The hand of a palletizing robot is kept level by parallel rods. This one runs beside the main arm, between two pins 1,125 mm apart.

At each pin there is a bearing eye whose shank ends 70 mm from the pin's centre. An M16 stud, 60 mm long, joins each eye to the rod, with 20 mm of it screwed into the eye. Two 8 mm thick locknuts sit on each stud between eye and rod. Fitters must be able to set the pin distance to the nearest millimetre. The shop has no left-hand taps.

An emergency stop puts 10 kN through the rod, in tension or compression. Plan for making 300 rods a year.

Buckling sets the diameter of a rod this long. I use thick-walled S235 tube, 28.575 mm outside and 12.7 mm inside, sawn to length and tapped at both ends.

Over 1,125 mm the buckling load is π² × 210,000 × 31,450 / 1,125² = 51.5 kN, five times the 10 kN. A 20 mm solid bar would buckle at 13 kN. The tube's bore also lies inside the M16 core, so the thread is complete.

The rod is 945 mm long. That leaves 20 mm at each end for two locknuts and 4 mm of adjustment. The threads are 28 mm deep and take 20 mm of stud, so there is depth to spare.

Both ends have right-hand threads. Length is set by half turns of an eye, 1 mm each.

The model, in build123d:

```python
"""Rear rod."""

import functools
import math
from build123d import *

def tan(angle):
    return math.tan(math.radians(angle))


STANDING = (Align.CENTER, Align.CENTER, Align.MIN)
PITCH = {3: 0.5, 4: 0.7, 5: 0.8, 6: 1, 8: 1.25, 10: 1.5, 12: 1.75, 16: 2, 18: 1, 20: 2.5}  # M18 is the fine thread of a proximity switch
MAIN_ARM = 1125
ROD_SHANK = 70
ROD_THREAD = 16
ROD_TAPPED = 28
ROD_STUD = 60
ROD_START = ROD_SHANK + ROD_STUD / 3
REAR_ROD = 28.575
ROD_BORE = 12.7


@functools.cache
def blind_thread(d, depth):
    """A blind tapped hole below z = 0, with the tap drill's run-out and point."""
    core, bottom = (d - PITCH[d]) / 2, -depth - 3 * PITCH[d]
    outline = [(0, 0), (d / 2, 0), (d / 2, -depth), (core, -depth), (core, bottom), (0, bottom - core * tan(31))]
    return Solid.revolve(Face(Wire.make_polygon([(r, 0, z) for r, z in outline])), 360, Axis.Z)


d = REAR_ROD
centres = MAIN_ARM

length = centres - 2 * ROD_START
with BuildPart() as rod:
    Cylinder(d / 2, length, align=STANDING)
    Cylinder(ROD_BORE / 2, length, align=STANDING, mode=Mode.SUBTRACT)
    with Locations(Rot(180, 0, 0), (0, 0, length)):
        add(blind_thread(ROD_THREAD, ROD_TAPPED), mode=Mode.SUBTRACT)

result = rod.part
```
